This part takes the turning output of a robot joint's gear to the next link. Heights count from the seam between joint and link, positive towards the gear.

- Link: socket of 106 mm bore, from 0 to -11.5, with eight holes for radial M4 screws at -6.
- Gear ring: 84.98 mm outside, from -4 to 6.5. It must run true to the output bearing.
- Bearing's inner ring: a pilot 84.98 mm across from 6.5 to 8.5, then a wider step. Its sixteen M4 threads lie on a 76 mm circle; the screws pass through the gear ring.
- A lip seal in the joint's casing runs on a 100 mm diameter, at a height of 3.5.
- A wire tube, 14.98 mm across, is bonded in on the axis; its 19 mm collar, 1.5 thick, ends at -11.5.
- Torque: 210 Nm when the brake slips. Speed: 30 rpm.
- 12,000 a year.

Everything here is round and must share one axis, so I turn it from a sawn slug of 6061-T6.

One 85 mm bore takes both the gear ring and the bearing's pilot, with 0.012 mm of play a side. That centres the one on the other. The rim stops 0.2 mm short of the bearing's step, so the screws clamp the gear ring and not the rim.

Below the gear is a 7.5 mm web. Sixteen screw heads sink 4.2 mm into it, which leaves 3.3 mm under each. At 210 Nm each screw's share is 210/(16 x 0.038) = 345 N.

The spigot is 105.93 mm across, with eight radial M4 threads 8 mm deep; each takes about 495 N. Above it the outside steps in to 100 mm for the seal. Hard anodising keeps the lip from wearing a groove there. All other surfaces are masked: a 0.05 mm coat grows by about 0.025 mm a side, and the 85 mm bore has only 0.012 mm to spare. A shallow counterbore in the web takes the wire tube's collar.

The part in CadQuery (millimetres):

```python
"""Large output flange."""

import math
import cadquery as cq

PITCH = {2: 0.4, 2.5: 0.45, 3: 0.5, 4: 0.7, 5: 0.8, 6: 1, 8: 1.25}
CLEAR = {2: 2.4, 2.5: 2.9, 3: 3.4, 4: 4.5, 5: 5.5, 6: 6.6, 8: 9}
LEAD = 0.4  # lead-in chamfers
SEAM_GAP, SEAM_PLAY, SEAM_SCREWS = 0.2, 0.035, 8
GEAR_PILOT = 2


class Seam:
    """A screwed connection: a spigot in a socket, with radial countersunk screws under a rubber band."""

    bore = 53  # radius of the socket
    depth = 11.5
    screw = 4
    screw_length = 10
    screw_at = 6  # from the seam


class Large:
    """One size of joint. Z is its axis, from the output to the cap; the side port points along X. Round sizes are radii."""

    seam = Seam
    out = 63.4  # from the port's axis to the output seam
    screw = 4
    flange_screws = 16
    spline = 42.5
    spline_circle = 38
    seal = 50
    web = 7.5
    spline_wide = 10.5
    tube = 7.5

    face = -out - seam.depth
    spline_foot = face + web
    spline_top = spline_foot + spline_wide


def point_of(d):
    """Length of a 140 degree drill's point."""
    return d / 2 / math.tan(math.radians(70))


def tapped(d, depth):
    """A blind thread, with its core hole two pitches deeper."""
    pitch = PITCH[d]
    core, core_depth = d - pitch, depth + 2 * pitch
    return (
        cq.Workplane("XZ")
        .polyline([
            (0, 0.5), (d / 2, 0.5), (d / 2, -depth), (core / 2, -depth),
            (core / 2, -core_depth), (0, -core_depth - point_of(core)),
        ])
        .close()
        .revolve(360, (0, 0), (0, 1))
    )


def make_output_flange(m):
    """One bore takes the circular spline and the bearing's pilot, and so centres the one on the other.
    z = 0 is the height of the joint's side port; the seam is at z = -m.out, here -63.4."""
    spigot, top = m.seam.bore - SEAM_PLAY, m.spline_top + GEAR_PILOT - 0.2
    shoulder = -m.out - SEAM_GAP
    flange = (
        cq.Workplane("XZ")
        .moveTo(m.tube, m.face + 1.5)
        .lineTo(m.tube + 2.2, m.face + 1.5)
        .lineTo(m.tube + 2.2, m.face)
        .lineTo(spigot - LEAD, m.face)
        .lineTo(spigot, m.face + LEAD)
        .lineTo(spigot, shoulder)
        .lineTo(m.seal + 0.4, shoulder)
        .tangentArcPoint((-0.4, 0.4))
        .lineTo(m.seal, top - 0.8)
        .lineTo(m.seal - 0.8, top)
        .lineTo(m.spline + LEAD, top)
        .lineTo(m.spline, top - LEAD)
        .lineTo(m.spline, m.spline_foot)
        .lineTo(m.tube, m.spline_foot)
        .close()
        .revolve(360, (0, 0), (0, 1))
    )

    holes = cq.Workplane("XY", origin=(0, 0, m.face)).polarArray(
        m.spline_circle, 180 / m.flange_screws, 360, m.flange_screws)
    flange = flange.cut(holes.circle(CLEAR[m.screw] / 2).extrude(m.web))
    flange = flange.cut(holes.circle(m.screw).extrude(m.screw + 0.2))

    seam_hole = (
        tapped(m.seam.screw, m.seam.screw_length - 2)
        .rotate((0, 0, 0), (0, 1, 0), 90)
        .translate((spigot, 0, -m.out - m.seam.screw_at))
    )
    for k in range(SEAM_SCREWS):
        flange = flange.cut(seam_hole.rotate((0, 0, 0), (0, 0, 1), (180 + 360 * k) / SEAM_SCREWS))
    return flange


result = make_output_flange(Large)
```
